- Job: one of four anchors across the forefoot of a leather shoe, where a powered orthosis pulls the foot up.
- Rope: 1 mm stainless, ending in a crimped eye of 2.7 mm centre-line radius. The wearer's helper puts it on and takes it off by hand, and it must not drop off when slack.
- Pull: up to 233 N along the shoe's surface, always from the same side; the eye may dip 4° toward the leather.
- Base: leather with webbing behind it, soft and slightly curved, reachable from both sides.
- The next anchor is 14 mm away, centre to centre.
- Sweat and scuffing. We need 20 a year.

A mushroom on a sewing flange does this in one turned piece, with no moving catch. Stainless 303 stands the sweat and turns well; it is drilled, tumbled and blackened.

The eye's opening is 4.4 mm and the head is 4.8 mm, so the eye has to be pushed over and then stays on. A 30° lead-in on the head helps it over. Below the head, a round groove 2 mm wide runs down to a 2.8 mm neck. Its average shear at full load is 233 / 6.16 mm² = 38 MPa.

The flange is 10 mm across and 1 mm thick, which leaves 4 mm to the next hook. Five 1.2 mm holes take the stitches. They lie outside the head, so a needle reaches them straight, and none is centred within 70° of the direction of pull, where the rope's legs run. Total height is 4 mm.

CAD program (build123d, mm):

```python
"""Toe hook."""

import math
from collections import namedtuple
from build123d import *

BASE = (Align.CENTER, Align.CENTER, Align.MIN)
Hook = namedtuple("Hook", "flange thick neck groove head cap hole circle holes")  # cap: height of the head; circle and bearings of the sewing holes, which keep out from under the rope
SMALL_HOOK = Hook(10, 1, 2.8, 2, 4.8, 1, 1.2, 7.2, range(70, 291, 55))
HEAD_LAND = 0.3
HEAD_LEAD = 30


def hook_height(hook):
    return hook.thick + hook.groove + hook.cap


def sewing_holes(hook):
    return [Rot(0, 0, bearing) * Pos(hook.circle / 2, 0, 0) for bearing in hook.holes]


hook = SMALL_HOOK

top, lead, rim = hook_height(hook), hook.cap - HEAD_LAND, hook.head / 2
foot, brim = (rim, hook.thick), (rim, hook.thick + hook.groove)
with BuildPart() as piece:
    with BuildSketch(Plane.XZ):
        with BuildLine():
            Polyline(foot, (hook.flange / 2, hook.thick), (hook.flange / 2, 0), (0, 0), (0, top), (rim - lead * math.tan(math.radians(HEAD_LEAD)), top), (rim, top - lead), brim)
            ThreePointArc(brim, (hook.neck / 2, hook.thick + hook.groove / 2), foot)
        make_face()
    revolve(axis=Axis.Z)
    with Locations(sewing_holes(hook)):
        Cylinder(hook.hole / 2, hook.thick, align=BASE, mode=Mode.SUBTRACT)

result = piece.part
```
